At the rear of our tracked sprayer's hull, the floor steps up to a shelf. Beside the shelf stands the hull's side wall, whose top is bent outward into a fender. When the full machine, about 850 kg, stands on two diagonally opposite wheels, the hull twists and this corner works. Please tie shelf and fender together right over the step. I have no force for it yet.

Measure from the shelf's top and the wall's inner face. The fender's top is 65 mm up, and the bend between wall and fender has an outside radius of 6. All three are 3 mm mild steel. Hoses cross 90 mm above the shelf, cables pass about 100 inboard of the wall and 40 above the shelf, and another hose lies on the fender 100 outboard. One per side, 600 a year. It gets wet with spray.

What has to be held is the angle between a level shelf and a level fender, across an upright wall. A flat plate standing crosswise does that in its own stiff plane, so it needs no bends: S235, 4.76 mm thick, cut by laser and welded to the hull.

It stands on the shelf from the wall to 110 mm inboard, follows the wall up, and laps 50 mm over the fender. The inner corner has a radius of 6 mm, so that the plate sits on the bend instead of bridging it. A 6 mm cut at the foot clears the weld between shelf and wall.

The sloping edge peaks 80 mm above the shelf, 10 below the hoses, with a radius of 20 where it turns over the fender. Under the cables the plate is at most 18 high, which leaves them over 20. Both ends run out to 6 mm, so the stiffness fades instead of stopping at a blunt end.

The part in FreeCAD (millimetres):

```python
"""Shelf gusset. Stands over the step and laps on the fender, which it holds when the hull twists; drawn flat, with x outward from the machine's middle and y up from the ground: the wall's inner face is x = HULL_IN, the shelf's top y = SHELF_TOP"""

import math

import FreeCAD as App
import Part
from FreeCAD import Vector

SKIN = 1.9
SHEET = 3.04
STOUT = 4.76
BEND_R = {SKIN: 2, SHEET: 3, STOUT: 6}
HULL_Y = 420
DECK_Z = 500
HULL_IN = HULL_Y - SHEET
SHELF_Z = 432
SHELF_TOP = SHELF_Z + SHEET
BRACE_FOOT, BRACE_LAP, BRACE_NECK, BRACE_TOE = 110, 50, 16, 6  # the gusset between shelf and fender


def outline(*points):
    """A polygon face; a third number rounds that corner."""
    corners = [Vector(p[0], p[1], 0) for p in points]
    edges = []
    start = end = None
    for i, p in enumerate(points):
        corner = corners[i]
        arc = None
        enter = leave = corner
        if len(p) > 2:
            back = (corners[i - 1] - corner).normalize()
            ahead = (corners[(i + 1) % len(corners)] - corner).normalize()
            half = back.getAngle(ahead) / 2
            reach = p[2] / math.tan(half)
            enter, leave = corner + back * reach, corner + ahead * reach
            middle = corner + (back + ahead).normalize() * (p[2] / math.sin(half) - p[2])
            arc = Part.Arc(enter, middle, leave).toShape()
        if end is None:
            start = enter
        else:
            edges.append(Part.LineSegment(end, enter).toShape())
        if arc:
            edges.append(arc)
        end = leave
    edges.append(Part.LineSegment(end, start).toShape())
    return Part.Face(Part.Wire(edges))


foot, lap, toe = HULL_IN - BRACE_FOOT, HULL_IN + BRACE_LAP, BRACE_TOE
gusset = outline((foot, SHELF_TOP), (HULL_IN - toe, SHELF_TOP), (HULL_IN, SHELF_TOP + toe), (HULL_IN, DECK_Z, BEND_R[SHEET] + SHEET), (lap, DECK_Z), (lap, DECK_Z + toe),
                 (HULL_IN - BRACE_NECK, DECK_Z + BRACE_NECK, 20), (foot, SHELF_TOP + toe)).extrude(Vector(0, 0, STOUT))

result = gusset
Part.show(result)
```
